- Takes torque from three planets to a crank.
- Datum: the face toward the planets, z = 0; z runs toward the crank.
- Planet pins: three, 3.97 mm thick and 18 long, on a 14.03 mm radius; they stand 10 mm out of the datum face.
- Rear bearing 35 x 47 x 7 at z = 0 to 7.
- Front bearing 20 x 42 x 12 at z = 9.9 to 21.9; its inner ring is 27 mm across outside.
- Crank hub: 20 mm bore, z = 21.9 to 36.4, driven by a 6 x 6 x 14 key whose top is 12.5 mm off the axis.
- An M5 screw reaches 8.2 mm into the shaft's end and must clamp crank and front inner ring.
- Load for a moment: 36 N m, with 1,200 N across the axis at z = 39.9.
- 309 rpm, in grease.
- 2,000 a year.

Carrier and shaft are one piece, since a joint between them would have to pass 36 N m within a few millimetres. It is turned from 42CrMo4 bar, and the three seats are ground.

Bending peaks in the middle of the front bearing: 1,200 N x 24 mm = 29 N m. On 20 mm, together with the torque, that gives about 55 MPa. The notch of the key seat may double it, still far below yield, so the bearing's bore sets the diameter and strength doesn't.

The carrier is 8 mm thick. Its last millimetre widens to 38 mm as a stop for the rear bearing. A 23 mm shoulder stops the front inner ring and stays clear of its seal.

The pin holes are reamed to 3.94 mm, 0.03 tight, and leave 1.5 mm of wall under the 35 mm seat. Reckoned as a ring with that wall, the steel round each pin would lift a finished seat by about 0.008 mm and push the rear bearing's thin inner ring out of round. So the seat is turned to 35.2 mm, the pins are pressed in, and only then is it ground to 35.01 mm. That leaves about 0.1 mm a side to grind, well over the lift, and the pins lie 1.5 mm below the seat's surface, clear of the wheel. The shaft therefore comes to assembly with its pins in. The model shows the seat at its finished size. The shaft ends at z = 36.1, 0.3 mm short of the hub's clamping face, so the end screw pulls on the crank and not on the shaft.

CAD program (CadQuery, mm):

```python
"""Output shaft."""

from math import cos, radians, sin, tan
import cadquery as cq

LEAD_IN = 0.5
EDGE = 0.3
PITCH = {2.5: 0.45, 3: 0.5, 4: 0.7, 5: 0.8, 6: 1, 8: 1.25}
ADAPTER_T = 6.5
HOUSING_L = 42
FLANGE_T = 3
ADAPTER_SPIGOT_L = 1.5
COLLAR_L = 2
LIP_T = 1
FLANGE_Z = ADAPTER_T + HOUSING_L
ORBIT_R = 14.03  # centre distance of the shifted teeth
PLANET_ANGLES = (0, 120, 240)
PIN_HOLES = [(ORBIT_R * cos(radians(a)), ORBIT_R * sin(radians(a))) for a in PLANET_ANGLES]
PIN_HOLE_D = 3.94
FIRST_W = 6
OUTPUT_W = 10
END_PLAY = 0.2  # at each of five thrust faces
CARRIER_D = 38
FIRST_CARRIER_T = 4
OUTPUT_CARRIER_T = 8
THRUST_ROOM = 0.5
PLANET_WASHER_T = 0.3
FIRST_THRUST_Z = ADAPTER_T + ADAPTER_SPIGOT_L
FIRST_PLANET_Z = FIRST_THRUST_Z + THRUST_ROOM + END_PLAY
FIRST_CARRIER_Z = FIRST_PLANET_Z + FIRST_W + END_PLAY + PLANET_WASHER_T
SUN_Z = FIRST_CARRIER_Z + FIRST_CARRIER_T
SECOND_THRUST_Z = SUN_Z + END_PLAY
OUTPUT_PLANET_Z = SECOND_THRUST_Z + THRUST_ROOM + END_PLAY
OUTPUT_Z = OUTPUT_PLANET_Z + OUTPUT_W + END_PLAY + PLANET_WASHER_T
OUTPUT_BEARING = dict(bore=20, d=42, width=12, land=27)  # 6004-2RS, 5 kN static
CARRIER_BEARING = dict(bore=35, d=47, width=7, land=38.6)  # 6807-2RS, 3.3 kN static
OUTPUT_JOURNAL_D, CARRIER_JOURNAL_D, CRANK_SEAT_D = OUTPUT_BEARING["bore"] + 0.01, CARRIER_BEARING["bore"] + 0.01, OUTPUT_BEARING["bore"] - 0.02  # k5, k5, g6
SHOULDER_D = 23
LIP_Z = FLANGE_Z + FLANGE_T + COLLAR_L - LIP_T
OUTPUT_BEARING_Z = LIP_Z - OUTPUT_BEARING["width"]
KEY_W = 6
KEY_L = 14
KEY_SEAT = 6.5
CRANK_T = 16
CRANK_BOSS_L = 2
END_WASHER_T = 3.5
END_THREAD_L = 10
END_DRAW = 0.3  # the shaft ends short of the washer, so that the screw clamps crank and bearing against its shoulder
CRANK_Z = LIP_Z + CRANK_BOSS_L
OUTPUT_L = CRANK_Z + CRANK_T - END_WASHER_T - END_DRAW - OUTPUT_Z


def section(points):
    """Half section of a round piece, as (radius, z)."""
    return cq.Workplane("XZ").polyline(points).close()


def drill_depth(d, thread):
    return thread + 2 * PITCH[d]


def tapped_hole(d, thread):
    """A blind thread going down from z = 0, with its tap drill's run-out and point."""
    core, depth = (d - PITCH[d]) / 2, drill_depth(d, thread)
    points = [(0, 0), (d / 2, 0), (d / 2, -thread), (core, -thread), (core, -depth), (0, -depth - core * tan(radians(31)))]
    return section(points).revolve(360, (0, 0, 0), (0, 1, 0))


# Finished seats; the first is turned to 35.2 and ground to size after the planet pins are pressed in
OUTPUT_SEATS = [(CARRIER_JOURNAL_D, 0, CARRIER_BEARING["width"]), (OUTPUT_JOURNAL_D, OUTPUT_BEARING_Z - OUTPUT_Z, LIP_Z - OUTPUT_Z), (CRANK_SEAT_D, LIP_Z - OUTPUT_Z, OUTPUT_L)]


def output_profile(stock=0):
    (carrier, _, collar), (journal, shoulder, boss), (end, _, _) = [(d / 2 + stock, start, to) for d, start, to in OUTPUT_SEATS]
    return [(end - LEAD_IN, OUTPUT_L), (end, OUTPUT_L - LEAD_IN), (end, boss + EDGE), (journal, boss), (journal, shoulder), (SHOULDER_D / 2, shoulder), (SHOULDER_D / 2, OUTPUT_CARRIER_T),
            (CARRIER_D / 2, OUTPUT_CARRIER_T), (CARRIER_D / 2, collar), (carrier, collar), (carrier, EDGE), (carrier - EDGE, 0)]


keyway = cq.Workplane("XZ", origin=(0, -KEY_SEAT, OUTPUT_L)).slot2D(2 * KEY_L, KEY_W, 90).extrude(KEY_W)

result = (
    section([(0, OUTPUT_L), *output_profile(), (0, 0)])
    .revolve(360, (0, 0, 0), (0, 1, 0))
    .cut(keyway)
    .cut(tapped_hole(5, END_THREAD_L).translate((0, 0, OUTPUT_L)))
    .faces("<Z")
    .workplane(origin=(0, 0, 0))
    .pushPoints(PIN_HOLES)
    .cskHole(PIN_HOLE_D, PIN_HOLE_D + 2 * EDGE, 90)
)
```
